A three-phase servo motor with eight poles has one coil on each of twelve teeth; four in series make a phase, in star.

- Each tooth links a flux of about 0.30 mWb in amplitude.
- The drive gives 230 V between phases. At 6,000 rpm the motor's own voltage should stay near 170 V, to leave room for current.
- Lasting current is 2.6 A.
- The insulated tooth is 6.7 mm wide, with edges rounded to 1.2 mm. Its iron is 31 mm long, and the insulation stands 3.8 mm above the iron at each end. Winding room runs from 26.8 to 35.65 mm from the axis. The plane midway to the next coil lies 3.8 mm beside the insulated tooth at the inner end, and a needle must pass between the two coils.
- Both wire ends leave at the rear, through a board whose far face lies 10.1 mm above the iron.
- Yearly need: 60,000.

The voltage sets the turns. With 45 on each of four teeth, a phase gives 180 × 0.30 mWb × 419 rad/s = 22.6 V in amplitude at 1,000 rpm. That is 28 V between phases, or just under 170 V at 6,000 rpm.

Enamelled copper wire of 0.6 mm, needle-wound on the tooth, fills the room in four layers 2.7 mm thick. It carries 2.6 A at 9.2 A/mm², a load whose heat has to be tested. Neighbouring coils stay about 3 mm apart for the needle.

Layers run out and back, so an even number brings the finish near the inner end, where the start lies too. The upper layers have fewer turns and keep clear of the start lead. Start and finish lie on opposite flanks, both at the rear, and reach 11 mm above the iron: through the board, with 0.9 mm left for solder.

The model, in build123d:

```python
"""Coil. 45 turns in four layers, drawn over the enamel, with both ends at the rear; z runs out along the tooth, from 26.8 off the motor's axis, and y along the shaft to the rear, from the middle of the iron."""

import math
from build123d import *

SHEET = 0.5
STATOR_SHEETS = 62
IRON_L = STATOR_SHEETS * SHEET
TOOTH_W = 6.2
LINER_T = 0.25
INSULATOR_H = 6
FOOT_H = 2.5
SADDLE_W, SADDLE_H, SADDLE_R = TOOTH_W + 2 * LINER_T, 1.3, 1.2
OVER_ENAMEL = 0.64
WIRE_PITCH = 0.68
LAYER_TURNS = (12, 11, 11, 10.5)  # 45 wires on each flank; the upper layers keep clear of the start lead
COIL_LEAD = 5  # degrees of a bend in which the wire begins to climb
COIL_ALONG, COIL_ACROSS = IRON_L + 2 * (FOOT_H + SADDLE_H - SADDLE_R), SADDLE_W - 2 * SADDLE_R
BOARD_T, SOLDER_END = 1.6, 0.9
TAIL_OUT = FOOT_H + INSULATOR_H + BOARD_T + SOLDER_END  # both ends of a coil reach through the connection board
COIL_TAIL = (IRON_L + COIL_ALONG) / 2 + TAIL_OUT
COIL_FIRST = (-(SADDLE_W + OVER_ENAMEL) / 2, IRON_L / 2 + TAIL_OUT, OVER_ENAMEL / 2)


def slope(angle):
    return math.tan(math.radians(angle))


def coil_quarters():
    """Straight, bend radius and pitch of each quarter turn. The layers run out and back; the last bend of one is wider, and steps onto the next."""
    quarters = []
    for layer, turns in enumerate(LAYER_TURNS):
        radius, pitch = SADDLE_R + OVER_ENAMEL / 2 + layer * WIRE_PITCH, WIRE_PITCH * (-1) ** layer
        wound = [[straight, radius, pitch] for straight in (COIL_ALONG, COIL_ACROSS) * round(2 * turns)]
        wound[0][0] = COIL_ALONG - WIRE_PITCH if layer else COIL_TAIL
        wound[-1][1] += WIRE_PITCH * (layer < len(LAYER_TURNS) - 1)
        quarters += wound
    return quarters


def climbing_bend(start, heading, radius, climb):
    """A quarter turn about z that climbs evenly, between two short arcs that lead into the level straights."""
    onward, up, lead = Vector(0, 0, 1).cross(heading), Vector(0, 0, climb), radius * slope(COIL_LEAD / 2)
    end = start + (heading + onward) * radius + up
    apex = start + onward * radius + (heading - onward).normalized() * radius / math.cos(math.radians(45 - COIL_LEAD)) + up / 2
    first, last = start + heading * lead, end - onward * lead
    rising, levelling = (apex - first).normalized(), (last - apex).normalized()
    stations = [(start, heading), (first + rising * lead, rising), (last - levelling * lead, levelling), (end, onward)]
    return [Edge.make_tangent_arc(spot, way, to) for (spot, way), (to, _) in zip(stations, stations[1:])], end, onward


here, heading, path = Vector(COIL_FIRST), Vector(0, -1, 0), []
for straight, radius, pitch in coil_quarters():
    path.append(Edge.make_line(here, here + heading * straight))
    arcs, here, heading = climbing_bend(here + heading * straight, heading, radius, pitch / 4)
    path += arcs
with BuildPart() as coil:
    with BuildSketch(Plane(origin=COIL_FIRST, z_dir=(0, -1, 0))):
        Circle(OVER_ENAMEL / 2)
    sweep(path=Wire([*path, Edge.make_line(here, here + heading * COIL_TAIL)], sequenced=True), clean=False)

result = coil.part
```
